A video transmitter is tied against the metal frame plate of a small drone and needs a soft, insulating layer between the two.

- Transmitter: a bare circuit board 15.5 x 13.4 mm, its flat side towards the plate.
- With the middle of one short edge as datum, an M2 button head sits 9.7 mm in along the centre line. It is 3.8 mm across and stands 1.1 mm off the plate. It must not touch the board.
- One cable tie round plate, pad and board provides the clamping; the pad has to stay in place before the tie goes on.
- Dry use, 5 to 35 °C, with propeller vibration.
- Yearly quantity: 300.

The pad has to keep a live board off a screw head while a tie pulls the two together. I cut it from 2 mm self-adhesive rubber sheet. The head stands 1.1 mm high, so 0.9 mm remains above it before the tie squeezes the rubber. The adhesive holds the pad while the transmitter is laid on and tied.

The outline matches the board, 15.5 x 13.4 mm, so rubber backs the board to its edges and none sticks out. The corners are rounded to 1 mm. A 4.8 mm hole leaves 0.5 mm all round the screw head. It is a flat shape with one hole, so a simple cutting die makes it in one stroke.

The model, in build123d:

```python
"""Transmitter pad. The brief's datum, the middle of a short edge, is at x = 20.5, y = 0. The board lies against z = 0, the plate against z = 2."""

from build123d import *

WAIST_X = 30.2
VTX_X = (20.5, 36)
VTX_W = 13.4
VTX_PAD_T = 2
HEAD_CLEAR = 4.8


def strip(x0, x1, y0, y1, radius=0, mode=Mode.ADD):
    """A rectangle between two x and two y, in the open sketch."""
    with Locations(((x0 + x1) / 2, (y0 + y1) / 2)):
        if radius:
            RectangleRounded(abs(x1 - x0), abs(y1 - y0), radius, mode=mode)
        else:
            Rectangle(abs(x1 - x0), abs(y1 - y0), mode=mode)


with BuildPart() as pad:
    with BuildSketch():
        strip(*VTX_X, -VTX_W / 2, VTX_W / 2, 1)
    extrude(amount=VTX_PAD_T)
    with Locations((WAIST_X, 0)):  # clear of the screw head
        Hole(HEAD_CLEAR / 2)

result = pad.part
```
